Four paddle hinges pull at a satellite's hull. This part ties the lower ends of their seats together and carries the rim of the bottom shell.

Datums: spin axis and separation plane.

- Seats: every 90°, standing at height 189 mm. Their M4 threads are 277.5 mm out, 55 mm either side of each seat's centreline.
- Struts: 19 mm square tubes on the same centrelines and at the same height, with 5.5 mm holes at radius 256.
- Bottom shell: 1.52 mm sheet; its outer face rises from radius 200, height 124, to radius 296, height 182. It has twelve 4.5 mm holes at radius 283, the first 8.5° counterclockwise from a seat, seen from above.
- Hull radius: 303 mm.
- Balance weights, 28 mm across, stand midway between the seats at radius 285, on M5 screws.
- Radial load: 1.8 kN at two opposite seats, 0.9 kN at the others.
- Low mass; two a year.

Everything above this ring sits at one height, and only the shell below is sloped. That suits a flat plate with one machined face. I cut it by laser from 19.05 mm 6061-T6.

The ring runs from radius 270 to 303. Four ears, 26 mm wide, reach in to radius 244 so that each strut's M5 screw at 256 has metal under it. The rest of the middle stays open to save mass.

A cone is routed underneath at the shell's slope of 31°, with 0.15 mm of play. It leaves a 4.5 mm upright rim at the hull. The twelve shell screws enter threads square to the cone, so their heads sit flat on the sheet.

The seat screws come from below in 8 mm counterbores, which leave 7 mm under each head. At the worst seat two screws share 1.8 kN, 0.9 kN each. The balance weights get blind M5 threads from the top, 6.5 mm deep. For 8 mm of thread the tap drill would run 10.4 mm deep and leave only 0.03 mm of metal above the cone, so it would break through. For 6.5 mm it stops at 8.9 mm. That leaves 1.5 mm, and the weights' 25 mm screws reach in only 5 mm through a full 20 mm weight. Where a weight is faced down to balance the craft, its screw must be shortened by as much, or it bottoms before it clamps.

CAD program (build123d, mm):

```python
"""Lower ring."""

from collections import namedtuple
from math import cos, hypot, radians, sin
from build123d import *

SKIN = 1.52
SKIN_PLAY = 0.15
BAND_R = 303
WAIST_Z, RIM_LIP = 328, 9.53
BOTTOM = [(106, 93), (116, 93), (200, 124), (296, 182)]
SEAT_AZ = -38.5  # first hinge; the others follow at right angles
BOTTOM_SCREW_AZ, BOTTOM_SCREWS, BOTTOM_SCREW_R = -90, 12, 283
BAND_Z, BAND_TOP = 189, WAIST_Z - RIM_LIP
LOWER_RING_IN, LOWER_RING_T, LOWER_RING_RIM, LOWER_RING_FILLET, EAR_R, EAR_W = 270, 19.05, 4.5, 4.76, 244, 26
STRUT_BOLT_R = (101, 256)
SHELF_Z = 470
SHELF_T = 4.76
SEAT_R = 288
SEAT_Z = 254
SEAT_BACK_POCKET = (148, 108)
SEAT_SCREW_X, SEAT_SCREW_Y = -10.5, (-55, 55)
SLUG_R = (216, 285)
PITCH = {2: 0.4, 3: 0.5, 4: 0.7, 5: 0.8, 6: 1, 8: 1.25, 10: 1.5, 12: 1.75}
CLEAR = {2: 2.4, 3: 3.4, 4: 4.5, 5: 5.5, 6: 6.6, 8: 9, 10: 11}
BASE = (Align.CENTER, Align.CENTER, Align.MIN)
Z = Vector(0, 0, 1)
Bore = namedtuple("Bore", "at along d depth kind chamfer", defaults=["drill", 0])


def cut_bores(bores, lead=1.5):
    for d, depth, kind, size in dict.fromkeys(b[2:] for b in bores):
        mouths = [Plane(Vector(b.at) - Vector(b.along).normalized() * lead, z_dir=b.along) for b in bores if b[2:] == (d, depth, kind, size)]
        with Locations(*mouths):
            Cylinder(d / 2, lead + depth, align=BASE, mode=Mode.SUBTRACT)
            if kind == "blind":
                Cylinder((d - PITCH[d]) / 2, lead + depth + 3 * PITCH[d], align=BASE, mode=Mode.SUBTRACT)
            if size:
                with Locations((0, 0, lead - size)):
                    Cone(d / 2 + 2 * size, d / 2 - size, 3 * size, align=BASE, mode=Mode.SUBTRACT)


def polar(r, azimuth, z=0.0):
    return Vector(r * cos(radians(azimuth)), r * sin(radians(azimuth)), z)


def ring_of(first, count):
    return [first + 360 * k / count for k in range(count)]


def point(frame, at):
    return (frame * Pos(at)).position


def way(frame, along):
    return point(frame, along) - frame.position


def moved(frame, bores):
    return [b._replace(at=point(frame, b.at), along=way(frame, b.along)) for b in bores]


def beneath(bores, gap, d, depth, kind="tap"):
    """The holes that the same screws meet in the next piece."""
    return [Bore(Vector(b.at) + Vector(b.along).normalized() * gap, b.along, d, depth, kind) for b in bores]


def left_of(a, b):
    run = (Vector(b) - Vector(a)).normalized()
    return Vector(-run.Y, run.X)


def shifted(line, by):
    """A polyline moved to its left; by: one distance, or one for each leg."""
    by = by if isinstance(by, list) else [by] * (len(line) - 1)
    normals = [left_of(a, b) for a, b in zip(line, line[1:])]
    out = [Vector(line[0]) + normals[0] * by[0]]
    for corner, n, m, p, q in zip(line[1:], normals, normals[1:], by, by[1:]):
        out.append(Vector(corner) + Vector(p * m.Y - q * n.Y, q * n.X - p * m.X) / (n.X * m.Y - n.Y * m.X))
    return out + [Vector(line[-1]) + normals[-1] * by[-1]]


def rounded(corners, radii=None):
    """A sketch from its corners; radii: {number of a corner: radius}."""
    corners = [Vector(c) for c in corners]
    area = sum(a.cross(b).Z for a, b in zip(corners, corners[1:] + corners[:1]))
    with BuildSketch(mode=Mode.PRIVATE) as sketch:
        Polygon(*(corners if area > 0 else corners[::-1]), align=None)
        for k, radius in (radii or {}).items():
            fillet(sketch.vertices().sort_by_distance(corners[k])[0], radius)
    return sketch.sketch


def on_cone(a, b, azimuth, r=None, z=None):
    """The place on the cone from a to b at a radius or height: z out of the skin, x from a toward b."""
    a, b = Vector(a), Vector(b)
    p = a + (b - a) * ((r - a.X) / (b.X - a.X) if z is None else (z - a.Y) / (b.Y - a.Y))
    run, out = (b - a).normalized(), left_of(a, b) * (1 if b.Y < a.Y else -1)
    return Plane(polar(p.X, azimuth, p.Y), x_dir=polar(run.X, azimuth, run.Y), z_dir=polar(out.X, azimuth, out.Y)).location


def down(frame, spots, d, depth, kind="drill", z=0.0):
    return moved(frame, [Bore((x, y, z), -Z, d, depth, kind) for x, y in spots])


def circle_of(r, z, first, count, along, d, depth, kind="drill"):
    return [Bore(polar(r, a, z), along, d, depth, kind) for a in ring_of(first, count)]


QUARTERS = [SEAT_AZ - 90 * k for k in range(4)]


def seat_rail_bores():
    rails = ((BAND_TOP - SEAT_Z, -Z), (BAND_Z - SEAT_Z, Z))
    return [Bore((SEAT_SCREW_X, y, z), along, 4, abs(z) - SEAT_BACK_POCKET[1] / 2, "tap") for z, along in rails for y in SEAT_SCREW_Y]


BETWEEN = [a + 45 for a in QUARTERS]
SHELF_TOP = SHELF_Z + SHELF_T
# The ring's threads are 6.5 deep, so that their tap drill stops 1.5 short of the cone
TRIM_STATIONS = [Bore(polar(r, a, z), -Z, 5, depth, kind) for r, z, depth, kind in zip(SLUG_R, (SHELF_TOP, BAND_Z), (SHELF_T, 6.5), ("tap", "blind")) for a in BETWEEN]
SEAT_PLACES = [Rot(0, 0, a) * Pos(SEAT_R, 0, SEAT_Z) for a in QUARTERS]
SEAT_BOTTOM_SCREWS = [b for place in SEAT_PLACES for b in beneath(moved(place, seat_rail_bores()[2:]), -7, CLEAR[4], 7, "drill")]
BOTTOM_SCREW_BORES = [b for a in ring_of(BOTTOM_SCREW_AZ, BOTTOM_SCREWS) for b in down(on_cone(*BOTTOM[2:], a, BOTTOM_SCREW_R), [(0, 0)], CLEAR[4], SKIN)]
LOWER_RING_BORES = [*beneath(SEAT_BOTTOM_SCREWS, 7 - LOWER_RING_T, 8, LOWER_RING_T - 7, "flat"), *SEAT_BOTTOM_SCREWS,
                    *circle_of(STRUT_BOLT_R[1], BAND_Z - LOWER_RING_T, SEAT_AZ, 4, Z, 5, LOWER_RING_T, "tap"), *TRIM_STATIONS[4:]]
LOWER_RING_SKIN_BORES = beneath(BOTTOM_SCREW_BORES, SKIN, 4, 17)


def lower_ring_cone():
    """The two ends of the cone that the bottom shell lies on."""
    a, b = shifted(BOTTOM[2:], SKIN + SKIN_PLAY)
    return [a + (b - a) * ((z - a.Y) / (b.Y - a.Y)) for z in (BAND_Z - LOWER_RING_T, BAND_Z - LOWER_RING_RIM)]


def lower_ring_opening():
    with BuildSketch(mode=Mode.PRIVATE) as opening:
        Circle(LOWER_RING_IN)
        with PolarLocations(LOWER_RING_IN, 4, SEAT_AZ):
            RectangleRounded(2 * (LOWER_RING_IN - EAR_R), EAR_W, 8, mode=Mode.SUBTRACT)
        fillet(opening.vertices().filter_by(lambda v: hypot(v.X, v.Y) > LOWER_RING_IN - 0.01 and abs(v.Y) > 0.01), 8)
    return opening.sketch


low, high = lower_ring_cone()
with BuildPart() as ring:
    revolve(Plane.XZ * rounded([(0, low.Y), low, high, (BAND_R, high.Y), (BAND_R, BAND_Z), (0, BAND_Z)], {2: LOWER_RING_FILLET}), Axis.Z)
    extrude(Plane.XY.offset(BAND_Z) * lower_ring_opening(), -LOWER_RING_T, mode=Mode.SUBTRACT)
    cut_bores(LOWER_RING_BORES + LOWER_RING_SKIN_BORES)

result = ring.part
```
